Inside the shoulder of a robot arm, this shaft takes torque from a worm wheel to a chain sprocket that moves the elbow. Five are needed a year.

Positions in mm along the axis, from a datum 8 mm inside the end bearing's outer face:
- end bearing, 30 mm bore: −8 to 5, then a loose spacer to 12
- bronze worm wheel, bore 32: 12 to 72
- two bearings side by side, 35 mm bore: 220 to 240
- steel sprocket, bore 48 and pitch circle 140: 260 to 272

Further requirements:
- A fixed cable tube, 14 mm outside, runs through the whole length and must not be touched.
- The end bearing, spacer and wheel must be held together without play.
- The shaft enters from the sprocket's end.
- Torque reverses, with peaks of 450 N m; the chain then pulls 6.4 kN.
- The space is closed and greased.

The cable tube sets a 16 mm bore, which leaves 1 mm all round. Since the shaft enters from the sprocket's end, its diameter only grows that way where parts sit: 30, 32, 35 and 48 mm. An M30 × 1.5 thread at the thin end takes a locknut, which pulls bearing, spacer and wheel against the step at 72.

One key would press on the bronze with 28,100 N / (42 × 3 mm) = 223 MPa. Four keys, 8 × 50 mm, bring it to 56 MPa if they share evenly. Their seats are 4 mm deep. Counting only the 24 mm core left between them, 450 N m gives 207 MPa in shear, which calls for 42CrMo4.

A 54 mm collar stops the sprocket at 272, where it is welded on. 42CrMo4 hardens and cracks beside a cold weld, and a crack here could let the arm drop. So shaft and sprocket are preheated to about 300 °C, cooled slowly after welding and stress-relieved below the shaft's tempering temperature. The bearing seats are finished to size only then.

The shaft is drilled through, then turned on the tailstock because of its 293 mm length, threaded and keyseated.

CAD program (build123d, mm):

```python
"""Elbow drive shaft."""

import math
from types import SimpleNamespace as Sizes
from build123d import *

KEYS = {2: (2, 1.2, 1), 3: (3, 1.8, 1.4), 4: (4, 2.5, 1.8), 5: (5, 3, 2.3), 6: (6, 3.5, 2.8), 8: (7, 4, 3.3), 10: (8, 5, 3.3)}  # DIN 6885: height, depth in shaft and hub
BALL = {"6003": (17, 35, 10), "6005": (25, 47, 12), "6006": (30, 55, 13), "6204": (20, 47, 14), "6205": (25, 52, 15), "6801": (12, 21, 5), "6907": (35, 55, 10)}
LEAD_IN = 0.5
PRESS = 0.03
SLIP = 0.04
SEAT = 0.013


def polar(radius, angle, centre=(0, 0)):
    return centre[0] + radius * math.cos(math.radians(angle)), centre[1] + radius * math.sin(math.radians(angle))


def bolt_circle(d, count, start=0, centre=(0, 0)):
    return [polar(d / 2, start + 360 * k / count, centre) for k in range(count)]


SWING_SHAFT = Sizes(start=85, d=75, nut=100, spline=(102, 128), run_out=66, seat=141, land=85, shoulder=210, flange=150, back=222, face=234, pilot=90, end=243, bore=55, relief=50, screws=bolt_circle(130, 8, 22.5))
FOUR_KEYS = (0, 90, 180, 270)
ROUND_COVER = Sizes(d=166, thick=7, spigot=76, end=10, bearing=-8, eye=50, screws=bolt_circle(146, 6, 30))
CHAIN = Sizes(pitch=19.05, roller=11.91, inner=12.57, width=22.6, pin=5.96, pins=26.9, plate=18.1, teeth=23, straights=(23, 8), z=-32, sprocket=12)  # ISO 606 12A-1
ELBOW_DRIVE = Sizes(start=-17, seat=32, shoulder=72, d=35, bearing=220, collar=40, end=276, bore=16, hub=56, nose=38, key=42, key_length=50)
ELBOW_SHAFT = Sizes(d=40, end_d=35, seat=48, collar=54, bore=20, way=16, way_z=-55)


def turned_section(start, outside, inside=0, edge=LEAD_IN):
    """Half section of a turned piece, with a lead-in on every outer corner. Steps are (diameter, z where it ends); a number is a plain bore."""
    def stairs(steps):
        ends = [start] + [z for _, z in steps]
        return [Vector(d / 2, z) for k, (d, _) in enumerate(steps) for z in ends[k:k + 2]]

    inside = inside if isinstance(inside, list) else [(inside, outside[-1][1])]
    rim = stairs(outside) + stairs(inside)[::-1]
    rim = [p for a, p, b in zip(rim[-1:] + rim, rim, rim[1:] + rim[:1]) if a.X or p.X or b.X]
    points = []
    for a, p, b in zip(rim[-1:] + rim, rim, rim[1:] + rim[:1]):
        size = min(edge, (p - a).length / 2.5, (b - p).length / 2.5)
        outer_corner = p.X > 0 and (p - a).cross(b - p).Z > 0 and size >= 0.2
        points += [p + (a - p).normalized() * size, p + (b - p).normalized() * size] if outer_corner else [p]
    with BuildSketch(Plane.XZ) as section:
        Polygon(*[(p.X, p.Y) for p in points], align=None)
    return section.sketch


def keyseat(d, width, length, z, angles=(0,)):
    """DIN 6885 seats in a shaft, at these angles from +x."""
    with BuildSketch(*[Plane.YZ.rotated((0, 0, angle)).offset(d / 2 - KEYS[width][1]) for angle in angles]) as seat:
        with Locations((0, z)):
            SlotOverall(length, width - PRESS, rotation=90)  # P9
    extrude(seat.sketch, amount=KEYS[width][1], mode=Mode.SUBTRACT)


s, nut, d = ELBOW_DRIVE, ROUND_COVER.bearing, BALL["6006"][0]
sprocket = SWING_SHAFT.face - CHAIN.z + CHAIN.sprocket / 2
steps = [(d, nut - 1), (d - 2.4, nut + 2), (d + SEAT, nut + 21), (s.seat - SLIP / 2, s.shoulder), (s.d + SEAT, s.bearing + 2 * BALL["6907"][2]), (s.collar, SWING_SHAFT.end + 3),
         (ELBOW_SHAFT.seat - 0.2, sprocket), (ELBOW_SHAFT.collar, s.end)]  # M30 x 1.5 and its relief come first
with BuildPart() as shaft:
    revolve(turned_section(s.start, steps, s.bore), Axis.Z)
    keyseat(s.seat, 8, s.key_length, s.key, FOUR_KEYS)

result = shaft.part
```
